This bar collects the earth leads inside a 1,000 V DC cabinet. It sits on the left wall. The datum is the point on that wall midway between two M6 weld studs, which stand 9 mm above and below it.
- Stud flanges: 7.5 mm across, 1 mm high.
- Stud nuts: M6 with serrated flanges, 14.2 mm across.
- The wall is painted, and the bar earths the cabinet through the two studs.
- Site earth: a stiff 35 mm² cable with an M8 lug. It rises from a floor gland 66 mm below the datum, 8 mm toward the door and 33.5 mm off the wall.
- Three more leads end in M5 rings under 10 mm washers: 16 mm², 6 mm² and a cable screen. They are fitted with a screwdriver from the front.
- Back wall: 32.5 mm behind the datum.
- An equipment plate stands 12 mm behind the datum, its edge 33.5 mm off the left wall.
- It carries surge and fault currents, and nothing in normal running.
- Condensation is possible.
- 2,000 a year.

Leads must be screwed on from the front, yet the studs are on a side wall, so the bar is an angle. Its foot lies on the wall and its leg faces the door. It is laser cut from 4 mm half-hard copper, bent once and tinned against corrosion.

The leg has three M5 threads 12 mm apart, which leaves 2 mm between the washers. They are tapped, because the 3 mm behind the leg leaves no room for nuts. The leg ends 6 mm short of the plate's edge, so a screwdriver gets past. The site cable, once fitted, stands in front of the threads: the three leads must go on before it, and it must come off, with the cabinet dead, before they can be tightened again.

A 22 mm wide tongue rises from the foot to an M8 stud, 84 mm above the datum. The stud is pressed in from behind, with its head flush, so the tongue lies flat. That gives the stiff cable 150 mm of height, less its lug, to bend 30 mm across to the wall and 18 mm toward the door, 35 mm in all. At the stud's hole the tongue still has (22 − 8) × 4 = 56 mm² of copper, more than the cable's 35.

The foot's 8 mm holes clear the stud flanges, so it lies flat. The nuts' flanges reach 3 mm past the holes. As the wall is painted, they and the studs carry the current to it, so the studs' threads must be kept free of paint.

The part in build123d (millimetres):

```python
"""Earth bar. An angle: its foot lies on the wall, with x toward the door, y down and z off the wall from the point midway between its studs, and its leg has a thread for each lead.

A tongue rises from the foot to the M8 stud, where the site's 35 mm2 lug lies on the copper, high enough for the stiff cable to bend over from its gland"""

from build123d import *

EARTH_BAR_W = 38
EARTH_BAR_REACH = 27.5
EARTH_BAR_LEVEL = -13.5
EARTH_STUD_Y, EARTH_STUD_PITCH, EARTH_WAY_OFF, EARTH_WAYS = 186, 18, 21.5, [-12, 0, 12]  # y runs down: the lowest way, at 12, takes the cable screen
SITE_STUD = (26, -84)
SITE_STUD_D = 8
SITE_TONGUE_W = 22
PLATE_Y = 198
BAR_T = 4


def bent(points, t, plane=Plane.XY, radius=None):
    """The section of a sheet of thickness t that is bent along a middle line."""
    with BuildSketch(plane) as section:
        with BuildLine():
            FilletPolyline(*points, radius=radius or 1.5 * t)
        trace(line_width=t)
    return section.sketch


def span(x0, x1, y0, y1):
    """The corners of a rectangle between two pairs of limits."""
    (x0, x1), (y0, y1) = sorted((x0, x1)), sorted((y0, y1))
    return [(x0, y0), (x1, y0), (x1, y1), (x0, y1)]


face = EARTH_STUD_Y - PLATE_Y + EARTH_BAR_LEVEL
leg = face - BAR_T / 2
(x, y), half = SITE_STUD, SITE_TONGUE_W / 2
with BuildPart() as bar:
    extrude(bent([(x, BAR_T / 2), (leg, BAR_T / 2), (leg, EARTH_BAR_REACH)], BAR_T, Plane.XZ), EARTH_BAR_W / 2, both=True)
    with BuildSketch() as tongue:
        Polygon(*span(x - half, x + half, y - half, EARTH_BAR_W / 2), align=None)
        fillet(tongue.vertices(), 3)
    extrude(amount=BAR_T)
    with GridLocations(0, EARTH_STUD_PITCH, 1, 2):
        Hole(4)  # clears the studs' flanges
    with Locations(SITE_STUD):
        Hole(SITE_STUD_D / 2)
    with BuildSketch(Plane.YZ.offset(face)), Locations(*[(way, EARTH_WAY_OFF) for way in EARTH_WAYS]):
        Circle(5 / 2)
    extrude(amount=-BAR_T, mode=Mode.SUBTRACT)

result = bar.part
```
